In a milking station's cabinet, five drain hoses end open above one floor drain of 47.8 mm, and this part must catch what they spill so that it does not spread over the cabinet's floor. From the drain's centre, two 32 mm hoses end at ±17 mm across, two 20 mm ones at ±12 mm across and 30 mm forward, and one of 12 mm at 30 mm back; the lowest hose passes 32 mm above the floor, a pump's foot stands 55 mm to one side and the cabinet's wall 59 mm to the other. Rejected milk, wash chemicals and water of up to 90 °C arrive, and 200 are needed a year.

A ring round the drain is enough, as the cabinet's floor already makes the bottom. I saw it from 101.6 × 2 mm tube in 304, which stands the chemicals and the heat, and which can be welded to a stainless floor all round.

**Diameter.** The outermost hose edge lies at √(12² + 30²) + 10 = 42 mm from the centre. The tube's inside radius is 48.8 mm, so every hose ends over the ring with at least 6 mm to spare. Outside it measures 50.8 mm, which leaves 4 mm to the pump's foot and 8 mm to the wall.

**Height.** The lowest hose drains a pump by its own fall, so it must not be lifted over the rim. At 30 mm the rim passes 2 mm beneath it.

The top stays open. A blocked drain then shows as an overflow and cannot push dirty water back into the milk line.

The part in build123d (millimetres):

```python
"""Tundish."""

from functools import cache
from build123d import *

TUNDISH = (101.6, 2, 30)
ADD, CUT = Mode.ADD, Mode.SUBTRACT
WAY = {"x": (1, 0, 0), "y": (0, 1, 0), "z": (0, 0, 1), "-x": (-1, 0, 0), "-y": (0, -1, 0), "-z": (0, 0, -1)}


def across(axis, at):
    return {"x": Plane.YZ.offset(at), "y": Plane.XZ.offset(-at), "z": Plane.XY.offset(at)}[axis]


def boss(axis, a, b, d, spots=((0, 0),), mode=ADD):
    with BuildSketch(across(axis, a)) as sketch:
        with Locations(*map(tuple, spots)):
            Circle(d / 2)
    extrude(sketch.sketch, b - a, dir=WAY[axis], mode=mode)


def hole(axis, a, b, d, spots=((0, 0),)):
    boss(axis, a, b, d, spots, CUT)


def pipe(axis, a, b, d, wall):
    boss(axis, a, b, d)
    hole(axis, a, b, d - 2 * wall)


@cache
def make_tundish():
    with BuildPart() as piece:
        pipe("z", 0, TUNDISH[2], *TUNDISH[:2])
    return piece.part


result = make_tundish()
```
